Before a seat is loaded, screw pins lock a vibration table to its frame. This post carries one pin.

The pin is 45 mm long with an M12 thread, and is turned by hand. Its axis lies level, 152 mm above the steel surface that the post stands on. The hole it enters begins 18 mm ahead of the post's middle. A moving bracket overhead limits the post's height to 180 mm.

Locked, the pin carries 1.2 kN up or down, 14 mm beyond the post's front face, and people may push the table across the pin with 500 N. Backed out, it must not creep, though the frame vibrates for hours. The machine needs six posts, two of them for pins that hold idle arms, or sixty a year.

Flat bar of 20 x 40 mm, sawn to 175 mm, needs no other shaping, and S235 can be welded to the frame. The M12 thread passes through the 20 mm thickness, 152 mm up, which gives the pin 20 mm of thread. It leaves 8 mm between the post and the hole ahead.

The 40 mm width lies along the sideways push: 500 x 152 / (20 x 40² / 6) = 14 MPa. The pin's own load bends the thin way, with 1,200 x 24 / (40 x 20² / 6) = 11 MPa.

Against creep, an M6 thread runs down from the top and its drill breaks into the pin's hole. A set screw with a nylon tip presses on the pin there, so the pin turns by hand but not by itself. Both threads are cut after welding, so heat can't distort them.

The model, in OpenSCAD:

```openscad
// Lock post.

$fn = 96;
eps = 0.01;

PITCH = [[3, 0.5], [4, 0.7], [5, 0.8], [6, 1], [8, 1.25], [10, 1.5], [12, 1.75], [16, 2], [20, 2.5]];
CORE = [[3, 2.5], [4, 3.3], [5, 4.2], [6, 5], [8, 6.8], [10, 8.5], [12, 10.2], [16, 14], [20, 17.5]];  // tap drills
DRILL_POINT = 0.3;  // of the diameter, 118 degrees
SHELF_Z = 430;
SHELF_T = 30;
SHELF_TOP = SHELF_Z + SHELF_T;
LOCK_POST = [20, 40, 175];
LOCK_Z = 612;
LOCK_THREAD = 12;
DRAG_D = 6;  // the set screw that keeps a lock pin where it is put
DRAG_L = 16;

// A hole that runs down -z, with the drill's point or a flat floor.
module drilled(d, depth, point = true) {
    tip = point ? DRILL_POINT * d : 0;
    rotate_extrude()
        polygon([[0, -depth - tip], [d / 2, -depth], [d / 2, eps], [0, eps]]);
}

// Blind thread; the tap drill runs three pitches further.
module tapped(d, depth) {
    drilled(d, depth, point = false);
    drilled(lookup(d, CORE), depth + 3 * lookup(d, PITCH));
}

difference() {
    translate([-LOCK_POST[0] / 2, -LOCK_POST[1] / 2, 0])
        cube(LOCK_POST);
    translate([LOCK_POST[0] / 2, 0, LOCK_Z - SHELF_TOP])
        rotate([0, 90, 0])
            drilled(LOCK_THREAD, LOCK_POST[0] + eps, point = false);
    translate([0, 0, LOCK_POST[2]])
        tapped(DRAG_D, DRAG_L - 1);
}
```
